The output of a helicopter servo: a gear whose upper end carries the control arm. Heights are from the deck. A glass-filled nylon pinion, 4.4 mm away, with 8 teeth of module 0.3 at 20°, tip diameter 3.26 mm, between 3.4 and 6.25, drives it at 2.5:1 with 28 N at stall. Another gear ends at 3.47 below. A 1.0 mm steel shaft on the axis ends at 7.1, with a flat 0.3 mm from its centre over the last 1.8 mm, which faces the pinion at mid-travel, and must turn with the gear yet let owners pull it off. A 4.03 mm bearing runs from 7.8 to 8.8, under which the room is 7.0 mm across. Stops 2.45 mm from the axis, at heights 6.46 to 7.8, face ±95° from the pinion's direction; travel is 70° each way. The arm has a 20-tooth serrated socket, 3.72 mm across, over heights 9.3 to 12.0, and a 1.5 mm tapping screw entering 2.4 mm. Yearly: 60,000.

Wheel, journal, stop and spline are one moulding, because any joint between them would have to carry the full stall torque. The 20 wheel teeth are bent with about 93 MPa at stall. PBT with 30% glass bears 135 and pairs well with the nylon pinion.

The wheel is 6.76 mm across and 2.7 mm thick. Above it a 4.0 mm journal runs in the bearing, and a 4.6 mm collar takes an upward pull. The stop lug is 30° wide and points away from the pinion, so it meets the stops after 70° each way. It stands on the wheel, which supports it from below.

The steel shaft enters a blind 1.01 mm bore. Only the flat is snug, by 0.01 mm, so the gear can be pulled off, and a ramp turns the shaft onto it. The spline is 3.75 mm across, 0.03 mm larger than the arm's socket, with a 1.3 mm pilot for the screw.

The model, in CadQuery:

```python
"""Output gear. z = 0 is the wheel's underside, 3.55 above the deck. It slides on the sensor shaft, snug on the flat only, so that it can be changed."""

import math
import cadquery as cq

DRAFT = 0.5
DECK_Z = 14.5
LEAD_IN = 0.1
MODULE, PINION, WHEEL, SHIFT, CENTRES = 0.3, 8, 20, 0.55, 4.4
PINION_D, WHEEL_D, BACKLASH = 3.26, 6.76, 0.01
PRESSURE_ANGLE, TIP_CLEARANCE = 20, 0.2  # degrees; modules, at the wheels' roots
GEAR_GAP = 0.15
END_PLAY = 0.08
PAD_H = 0.1
FACE_2 = 0.8
FACE_3 = 0.8
FACE_4 = 1.4
FACE_OUT = 2.7
GEAR_2_Z = DECK_Z + PAD_H
GEAR_3_Z = GEAR_2_Z + FACE_2 + GEAR_GAP
GEAR_4_Z = GEAR_3_Z + FACE_3 + GEAR_GAP
OUTPUT_Z = GEAR_4_Z + FACE_4 + GEAR_GAP
GATES, GATE_R, WELL_D, WELL_DEPTH = 3, 1.6, 0.9, 0.3  # wells in each wheel's back, which keep the stubs of its gates below the face
SLIDE = 0.01
PLAY = 0.05
SNUG, RAMP_L = 0.01, 0.4  # how far a socket's flat stands proud, and the ramp that turns the shaft onto it
SHAFT_TOP_Z, JOURNAL_TOP_Z, JOURNAL_D = 26.5, 23.6, 4.0
SPLINE_TEETH, SPLINE_D, SPLINE_ROOT_D, SPLINE_CHAMFER = 20, 3.75, 3.4, 0.25
HORN_PILOT_D, HORN_PILOT_DEPTH = 1.3, 3.2  # the horn screw grips 2.4 of it and carries no torque
COLLAR_D, LUG_R, LUG_ANGLE = 4.6, 3.25, 30  # thrust collar and stop lug
SENSOR_D, SENSOR_L, SENSOR_Z = 1.0, 9, 12.6
SENSOR_FLAT, SENSOR_FLAT_L = 0.3, 1.8  # from the axis; at each end
TOWER_CEILING_Z = 22.3


def polar(radius, angle):
    return (radius * math.cos(math.radians(angle)), radius * math.sin(math.radians(angle)))


def involute(angle):
    return math.tan(angle) - angle


def root_radius(mate_d, clearance):
    """The root circle clears the tips of the gear that it meshes with."""
    return CENTRES - mate_d / 2 - clearance * MODULE


def toothed(teeth, shift, tip_d, mate_d, clearance, first_tooth):
    """Outline of an involute spur gear with fully rounded roots, with a tooth at the angle first_tooth."""
    pitch, alpha = MODULE * teeth / 2, math.radians(PRESSURE_ANGLE)
    base, root, tip = pitch * math.cos(alpha), root_radius(mate_d, clearance), tip_d / 2
    thickness = MODULE * (math.pi / 2 + 2 * shift * math.tan(alpha)) - BACKLASH / 2

    def half(radius):
        return math.degrees(thickness / (2 * pitch) + involute(alpha) - involute(math.acos(min(base / radius, 1))))

    start, step = max(root + 0.45 * MODULE, base), 360 / teeth
    flank = [start + (tip - start) * (k / 5) ** 1.5 for k in range(6)]
    outline = cq.Workplane("XY").moveTo(*polar(start, first_tooth - half(start)))
    for k in range(teeth):
        at = first_tooth + k * step
        outline = (
            outline
            .spline([polar(r, at - half(r)) for r in flank[1:]], includeCurrent=True)
            .threePointArc(polar(tip, at), polar(tip, at + half(tip)))
            .spline([polar(r, at + half(r)) for r in flank[-2::-1]], includeCurrent=True)
            .threePointArc(polar(root, at + step / 2), polar(start, at + step - half(start)))
        )
    return outline.close()


def wheel_teeth(toward):
    """The driven teeth of a mesh, shifted to suit the centres; a gap points toward the pinion."""
    teeth, alpha = PINION + WHEEL, math.radians(PRESSURE_ANGLE)
    working = math.acos(MODULE * teeth / 2 * math.cos(alpha) / CENTRES)
    shift = (involute(working) - involute(alpha)) * teeth / (2 * math.tan(alpha)) - SHIFT
    return toothed(WHEEL, shift, WHEEL_D, PINION_D, TIP_CLEARANCE, toward + 180 / WHEEL)


def spline_outline(play=0.0):
    """Rounded serration of the output shaft and the horn."""
    step = 360 / SPLINE_TEETH
    tip, root = (SPLINE_D + play) / 2, (SPLINE_ROOT_D + play) / 2
    middle = (tip + root) / 2
    outline = cq.Workplane("XY").moveTo(*polar(middle, -step / 4))
    for k in range(SPLINE_TEETH):
        for radius, at in ((tip, k * step), (root, (k + 0.5) * step)):
            outline = outline.threePointArc(polar(radius, at), polar(middle, at + step / 4))
    return outline.close()


def sector(inner, outer, start, end):
    """Part of a ring between two angles."""
    middle = (start + end) / 2
    return (
        cq.Workplane("XY")
        .moveTo(*polar(inner, start))
        .lineTo(*polar(outer, start))
        .threePointArc(polar(outer, middle), polar(outer, end))
        .lineTo(*polar(inner, end))
        .threePointArc(polar(inner, middle), polar(inner, start))
        .close()
    )


def gate_wells():
    """Wells in a ring, from a wheel's back at z = 0 upward."""
    return (
        cq.Workplane("XY")
        .polarArray(GATE_R, 0, 360, GATES)
        .circle(WELL_D / 2)
        .extrude(WELL_DEPTH, taper=4 * DRAFT)
    )


def flatted_socket(diameter, fit, flat, depth, flat_l):
    """Seat for a shaft's flatted end, from a mouth at z = 0 upward. The shaft slides and turns freely
    until the ramp has brought its flat round; only beyond that is the bore larger than the shaft by fit (negative: tight)."""
    guide, ramp = (diameter + SLIDE) / 2, max(depth - flat_l, 0)
    beyond_flat = (
        cq.Workplane("XZ")
        .polyline([(flat - SNUG, depth), (flat - SNUG, ramp + RAMP_L), (guide + SLIDE, ramp), (guide + SLIDE, depth)])
        .close()
        .extrude(diameter, both=True)
    )
    return (
        cq.Workplane("XY")
        .circle(guide)
        .extrude(ramp + RAMP_L)
        .union(cq.Workplane("XY").circle((diameter + fit) / 2).extrude(depth))
        .cut(beyond_flat)
        .union(cq.Workplane(obj=cq.Solid.makeCone(guide + LEAD_IN, guide - SLIDE, LEAD_IN)))
    )


top, journal, collar = SHAFT_TOP_Z - OUTPUT_Z, JOURNAL_TOP_Z - OUTPUT_Z, TOWER_CEILING_Z - END_PLAY - OUTPUT_Z

# Splined end, chamfered for the horn
gear = spline_outline().extrude(top - journal).translate((0, 0, journal))
chamfer = (
    cq.Workplane("XZ")
    .polyline([
        (SPLINE_D / 2 - SPLINE_CHAMFER, top),
        (SPLINE_D / 2 + SPLINE_CHAMFER, top - 2 * SPLINE_CHAMFER),
        (SPLINE_D / 2 + SPLINE_CHAMFER, top),
    ])
    .close()
    .revolve(360, (0, 0, 0), (0, 1, 0))
)
gear = gear.cut(chamfer)

# Journal, thrust collar, pilot of the horn screw, stop lug, wheel and the sensor shaft's socket
gear = (
    gear
    .union(cq.Workplane("XY", origin=(0, 0, FACE_OUT)).circle(JOURNAL_D / 2).extrude(journal - FACE_OUT))
    .union(cq.Workplane("XY", origin=(0, 0, FACE_OUT)).circle(COLLAR_D / 2).extrude(collar - FACE_OUT))
    .faces(">Z")
    .workplane(origin=(0, 0, top))
    .cskHole(HORN_PILOT_D, HORN_PILOT_D + 2 * LEAD_IN, 90, depth=HORN_PILOT_DEPTH)
)
lug = sector(JOURNAL_D / 2, LUG_R, 180 - LUG_ANGLE / 2, 180 + LUG_ANGLE / 2)
gear = (
    gear
    .union(lug.extrude(collar - PLAY - FACE_OUT).translate((0, 0, FACE_OUT)))
    .union(wheel_teeth(0).extrude(FACE_OUT))
    .cut(gate_wells())
    .cut(flatted_socket(SENSOR_D, SLIDE, SENSOR_FLAT, SENSOR_Z + SENSOR_L - OUTPUT_Z, SENSOR_FLAT_L))
)

result = gear
```
